Oil in a hollow robot gear must be kept away from the air and signal lines that pass through its middle. The part that separates them turns with the gear's output carrier, at up to 242°/s. Heights count from the carrier's output face. The carrier's bore is Ø66 mm, and the part enters it from the output side; below the face, a recess Ø75 mm and 5 mm deep is free. A gear with a Ø70 mm bore spins round it. A fixed lip seal for a Ø65 mm shaft runs on it at 124 mm, and a fixed shoulder closes the space at 140 mm. Inside hangs a Ø56 mm rotary union that it must not touch. 400 a year.

The union and the seal leave little wall: Ø59 mm inside gives 1.5 mm of air round the union, and Ø65 mm outside leaves 3 mm of steel. I turn it from thick-walled C45 tube, which can be induction-hardened. The seal's track is hardened and plunge-ground, so that the lip does not wear a groove at its 0.14 m/s.

A 25 mm long seat of Ø66.05 mm is pressed into the carrier. The rest is Ø65, so it slides through the bore freely until the last stretch. A Ø73 × 4 mm collar stops it at the output face and fits the recess.

The top ends at 134 mm, 6 mm short of the fixed shoulder. Its last 5 mm taper to Ø61, so the lip is spread and not folded when the tube enters. The gear's bore clears it by 2.5 mm a side.

The part in build123d (millimetres):

```python
"""A6 cable tube."""

import math
from typing import NamedTuple
from build123d import *

def polar(r, angle, x=0, y=0):
    return x + r * math.cos(math.radians(angle)), y + r * math.sin(math.radians(angle))


def circle_of(r, count, start=0):
    return [polar(r, start + k * 360 / count) for k in range(count)]


def outline(points):
    """A polygon; a third number rounds that corner."""
    points = [p for p, q in zip(points, points[1:] + points[:1]) if tuple(p[:2]) != tuple(q[:2])]
    with BuildSketch() as sketch:
        with BuildLine():
            Polyline([p[:2] for p in points], close=True)
        make_face()
        for p in points:
            if len(p) > 2 and p[2]:
                fillet(sketch.vertices().sort_by_distance((*p[:2], 0))[0], p[2])
    return sketch.sketch


class Reducer(NamedTuple):
    """A two-stage cycloidal reducer. Heights count from the carrier's output face."""
    flange_r: float
    flange: tuple
    body_r: float
    carrier_r: float
    bore_r: float
    case_screws: tuple  # circle's radius, count, thread
    carrier_screws: tuple  # the same, and the first one's angle
    discs: tuple  # the room of the two cycloidal discs
    length: float
    bearing_w: float
    pins: int
    pin_d: float
    throw: float
    journal_d: float
    module: float
    sun: int
    planet: int
    gear_w: float
    sunk: float = 0

    @property
    def crank_r(self):
        return self.module * (self.sun + self.planet) / 2

    @property
    def gears(self):
        return self.length + 2, self.length + 2 + self.gear_w

    @property
    def stage(self):
        """Turns of the sun for one turn of the case, both against the carrier."""
        return -self.pins * self.planet / self.sun

    @property
    def case_points(self):
        return circle_of(*self.case_screws[:2], 180 / self.case_screws[1])

    @property
    def carrier_points(self):
        return circle_of(*self.carrier_screws[:2], self.carrier_screws[3])


R1 = Reducer(200, (72, 98), 175, 150, 56, (188, 24, 12), (124, 18, 16, 0), (52, 102), 138, 30, 60, 8, 1.6, 30, 1.75, 81, 51, 14)
R6 = Reducer(124, (-16, 31), 104, 88, 33, (115, 16, 8), (63, 12, 10, 15), (30, 56), 74, 13, 52, 5, 1.1, 16, 1.5, 57, 27, 10)
A6_OUT_Z = -226
A6_TOP_Z = -88
A6_SEAL = (65, 85, 8)


def tube_profile(r, seal, bore, collar, length, cone, mouth):
    """A protective tube, pressed into a hollow reducer's carrier up to its collar. Its cone, to DIN 3760, spreads the seal's lip as the tube enters."""
    seat, rest = r.bore_r + (0.035 if r == R1 else 0.025), seal[0] / 2
    return [(bore + 1.5, -4), (collar, -4), (collar, 0), (seat, 0), (seat, 25), (rest, 26), (rest, length - cone[1]), (cone[0] / 2, length),
            (bore + mouth, length), (bore, length - mouth), (bore, -2.5)]


A6_TUBE = tube_profile(R6, A6_SEAL, 29.5, 36.5, A6_TOP_Z - 4 - A6_OUT_Z, (61, 5), 0.3)
profile = A6_TUBE
plane = Plane.XY

with BuildPart() as part:
    with BuildSketch(Plane(plane.origin, plane.x_dir, -plane.y_dir)):
        add(outline(profile))
    revolve(axis=Axis(plane.origin, plane.z_dir))

result = part.part
```
